The curved plastic hood of a driverless vehicle is held to the frame at its left shoulder by this part, out of sight. Take the inner face of the frame's upright side plate as y 0, and the front one of its two M6 threads as x 0 and z 0; the other is 70 mm behind at the same height. The hood's sloping, doubly curved underside lies some 30 to 60 mm above the threads. Screws 25 mm long come from inside the vehicle, and the plate is 10 mm thick. Someone leaning on the hood may load the lug with 300 N. Space inward is free for 60 mm, but a lamp's slot in the hood begins 36 mm inward of the plate and must stay open. Dry indoor use; 40 a year.

One face must be flat and another must fit a curved skin, at 40 a year. Printing in PA12 gives both without a tool, and the lug is bonded to the hood so that no screw shows outside.

It is 110 mm long, which leaves 20 mm beyond each screw. At the screws it is 16 mm thick, so a 25 mm screw still has 9 mm in the plate. Higher up it widens to 36 mm under the hood. That bond, about 36 x 110 mm, sees less than 0.1 MPa from 300 N. A slope joins the two widths, so the step prints without a sharp inner corner.

Nylon creeps under a tight screw. The two holes are therefore 11.4 mm wide and take 11 mm steel sleeves, which carry the screws' clamping force to the plate. The screws' heads are only 10 mm wide and don't reach the nylon, so the sleeves must be glued into the lug.

The part in FreeCAD (millimetres):

```python
"""Left hood lug, drawn where it sits in the vehicle: x runs rearward from the bumper, y to the right from the middle, z up from the floor.

The brief's zero point lies at (525, -490, 1490). The lug is built as its right-hand twin and mirrored at the end.
"""

import math
import FreeCAD as App
import Part
from FreeCAD import Vector

Y = Vector(0, 1, 0)
SIDE_Y, SIDE_T = 500, 10
INNER_Y = SIDE_Y - SIDE_T
TAPER_X = 300
HOOD_TILT = 28.5
HOOD_WALL = 3.6
HOOD_FOOT_Z = 1040
HOOD_TAIL_X = 740
HOOD_RIBS = [  # y in front, y behind, x at the foot, knee x, knee z, knee blend, z at the taper, peak x, peak z, tail z, blend across
    (165, 190, 29, 53, 1484, 185, 1522, 612, 1579, 1520, 45),
    (255, 340, 37, 62, 1470, 165, 1500, 600, 1554, 1482, 25),
    (340, 412, 41, 52, 1531, 110, 1550, 598, 1584, 1476, 25),
    (415, 482, 68, 79, 1511, 90, 1523, 598, 1552, 1446, 14),
    (450, 508, 98, 109, 1488, 65, 1499, 592, 1528, 1417, 0)]
LUG_X, LUG_T, LUG_HOLES, LUG_SLEEVE_D = (505, 615), 16, [(525, 1490), (595, 1490)], 11


def holes(d, way, points, reach=30):
    """Holes through all that lies within reach of the points."""
    return [Part.makeCylinder(d / 2, 2 * reach, p - way * reach, way) for p in points]


def blended(corners, blends):
    """The corners of a polygon, with a further point before and after each."""
    out = [corners[0]]
    for a, b, c, r in zip(corners, corners[1:], corners[2:], blends):
        out += [b + (a - b).normalize() * r, b, b + (c - b).normalize() * r]
    return out + [corners[-1]]


def fair(poles):
    spans = len(poles) - 3
    curve = Part.BSplineCurve()
    curve.buildFromPolesMultsKnots(poles, [4] + [1] * (spans - 1) + [4], list(range(spans + 1)), False, 3)
    return curve.toShape()


def net(ribs, blends, count):
    """Sections across the vehicle, at even steps along the ribs of its right half."""
    rows = zip(*(rib.discretize(Number=count + 1) for rib in ribs))
    return [blended([Vector(p.x, -p.y, p.z) for p in row[::-1]] + list(row), blends[::-1] + blends) for row in rows]


def hood_ribs():
    return [fair(blended([Vector(foot, front, HOOD_FOOT_Z), Vector(knee_x, front, knee_z), Vector(TAPER_X, rear, taper_z),
                          Vector(peak_x, rear, peak_z), Vector(HOOD_TAIL_X, rear, tail_z)], [knee, 40, 80]))
            for front, rear, foot, knee_x, knee_z, knee, taper_z, peak_x, peak_z, tail_z, _ in HOOD_RIBS]


def hood_net():
    return net(hood_ribs(), [r[-1] for r in HOOD_RIBS[:-1]], 30)


def lifted(rows, height):
    """The sections of a skin, moved outward by height. The first and the last stay in their planes."""
    out = []
    for i, row in enumerate(rows):
        along = [b - a for a, b in zip(rows[max(i - 1, 0)], rows[min(i + 1, len(rows) - 1)])]
        if i in (0, len(rows) - 1):
            square = (row[0] - row[len(row) // 2]).cross(row[-1] - row[0])
            along = [square * math.copysign(1, square.dot(a)) for a in along]
        steps = [(b - a).normalize() for a, b in zip(row, row[1:])]
        across = [a + b for a, b in zip(steps[:1] + steps, steps + steps[-1:])]
        out.append([p + a.cross(c).normalize() * height for p, a, c in zip(row, along, across)])
    return out


def surface(rows, height):
    sections = [Part.Wire([fair(row)]) for row in lifted(rows, height)]
    return Part.makeLoft(sections, False, False, False, 8).Faces[0]


def outside(rows, height):
    """All that lies beyond a skin."""
    tilt = math.radians(HOOD_TILT)
    return surface(rows, height).extrude(Vector(-math.sin(tilt), 0, math.cos(tilt)) * 300)


def make_right_hood_lug():
    """Bonded under the shoulder and screwed to the side plate"""
    corners = [(INNER_Y, 1476), (INNER_Y, 1600), (INNER_Y - 36, 1600), (INNER_Y - 36, 1520), (INNER_Y - LUG_T, 1505),
               (INNER_Y - LUG_T, 1476)]
    profile = Part.makePolygon([Vector(LUG_X[0], y, z) for y, z in corners + corners[:1]])
    part = Part.Face(profile).extrude(Vector(LUG_X[1] - LUG_X[0], 0, 0))
    part = part.cut(outside(hood_net(), -HOOD_WALL - 0.1))
    return part.cut(holes(LUG_SLEEVE_D + 0.4, Y, [Vector(x, INNER_Y, z) for x, z in LUG_HOLES]))


shape = make_right_hood_lug()

result = shape.mirror(Vector(0, 0, 0), Y)
Part.show(result)
```
